An oven shell is closed at the back by a flat screwed cover. At the sides the cover lies on wall flanges whose inner edges are 750 apart. At top and bottom there are only the 30 mm rims of deck and floor, and these lie 1.2 deeper than the flanges.

We need a piece to bridge that step, the same for top and bottom. Two 4.2 tapping screws must hold the cover there, 140 either side of the middle and 14 from the shell's outer edge. The rims behind are 1.5 and 2 thick. The piece is welded to the rim. It sees no load beyond the screws' pull and is painted with the shell. Quantity: 1200 a year.

Without this piece the cover would bow inward by 1.2 mm at each screw and gape between them. A flat strip of 1.2 mm DC01 fills the step exactly, so the cover gets one level seat all round.

The strip is 750 long, from flange to flange, and 25 wide, which puts the screws near its middle and keeps it within the 30 mm rim. It is laser-cut with no bends, and turned end for end it serves top and bottom.

Its two pilots are 3.3 mm. They are drilled through strip and rim together after welding, so the holes line up, and each screw bites into 2.7 or 3.2 mm of steel instead of 1.2.

CAD program (OpenSCAD, mm):

```openscad
// Rear rail.

$fn = 96;

WIDTH = 800;
SKIN = 1.2;
LIP = 25;        // return flanges
LIP_SCREW = 14;  // their screws from the edge
SCREW_PITCH = 280;
COVER_PILOT = 3.3;

w = WIDTH - 2 * LIP;
h = LIP;
t = SKIN;
d = COVER_PILOT;
eps = 0.1;

difference() {
    translate([-w / 2, -h / 2, 0])
        cube([w, h, t]);

    // Pilot holes for the cover screws
    for (x = [-SCREW_PITCH / 2, SCREW_PITCH / 2])
        translate([x, h / 2 - LIP_SCREW, -eps])
            cylinder(d = d, h = t + 2 * eps);
}
```
